Each wheel bogie on the carrier swings on a 25 mm shaft between two bearing blocks. Something has to keep it centred between them.

From the bogie's middle, the outer face of its side plate is at 52.5 mm, and the near face of the bearing's inner ring is at 70.7. That ring is 33.7 mm across, with a rubbing seal round it. Ring, shaft and bogie all turn together, through 12 degrees each way.

When the vehicle skids round, one bogie may push sideways with 1.9 kN. It's wet and gritty there. Quantity: 1,600 a year, two per bogie.

Nothing rubs here, because plate, shaft and bearing ring turn as one. A plain sleeve that passes the side push is enough.

It is 18.2 mm long, the distance from 52.5 to 70.7, and is faced and parted from S355 precision tube so that its ends are square. The outside is 32 mm: it bears on the inner ring but stays inside its 33.7 mm rim, clear of the seal. The bore is 26 mm, so it slips over the shaft even when a little rust or paint is on it.

The wall of 3 mm has 273 mm² of section, and 1.9 kN puts only 7 MPa on it. Zinc plating is the protection.

The model, in build123d:

```python
"""Pivot spacer."""

import math
from build123d import *

ROCKER_V, ROCKER_T = 44.5, 8
SHAFT_D = 25
PILLOW_V = 85


def outline(points):
    """A face through the corners (u, v) or (u, v, radius)."""
    corners, turns, edges = [Vector(*p[:2]) for p in points], [], []
    for k, (point, here) in enumerate(zip(points, corners)):
        if len(point) < 3 or not point[2]:
            turns.append((here, None, here))
            continue
        a, b = (corners[k - 1] - here).normalized(), (corners[(k + 1) % len(points)] - here).normalized()
        half = math.acos(a.dot(b)) / 2
        leg = point[2] / math.tan(half)
        turns.append((here + a * leg, here + (a + b).normalized() * point[2] * (1 / math.sin(half) - 1), here + b * leg))
    for (start, middle, end), following in zip(turns, turns[1:] + turns[:1]):
        if middle is not None:
            edges.append(Edge.make_three_point_arc(start, middle, end))
        if (following[0] - end).length > 1e-6:
            edges.append(Edge.make_line(end, following[0]))
    return Face(Wire(edges))


def rect(u0, u1, v0, v1, radius=0):
    return [(u0, v0, radius), (u1, v0, radius), (u1, v1, radius), (u0, v1, radius)]


def turned(points, mode=Mode.ADD):
    """Revolves a half section, given as (diameter, z), about Z."""
    with BuildSketch(Plane.XZ) as section:
        add(outline([(p[0] / 2, *p[1:]) for p in points]))
    revolve(section.sketch, axis=Axis.Z, mode=mode)


INSERT_ENDS = (-14.3, 19.8)
d = 32
bore = SHAFT_D + 1
length = PILLOW_V + INSERT_ENDS[0] - ROCKER_V - ROCKER_T

with BuildPart() as piece:
    turned(rect(bore, d, 0, length))

result = piece.part
```
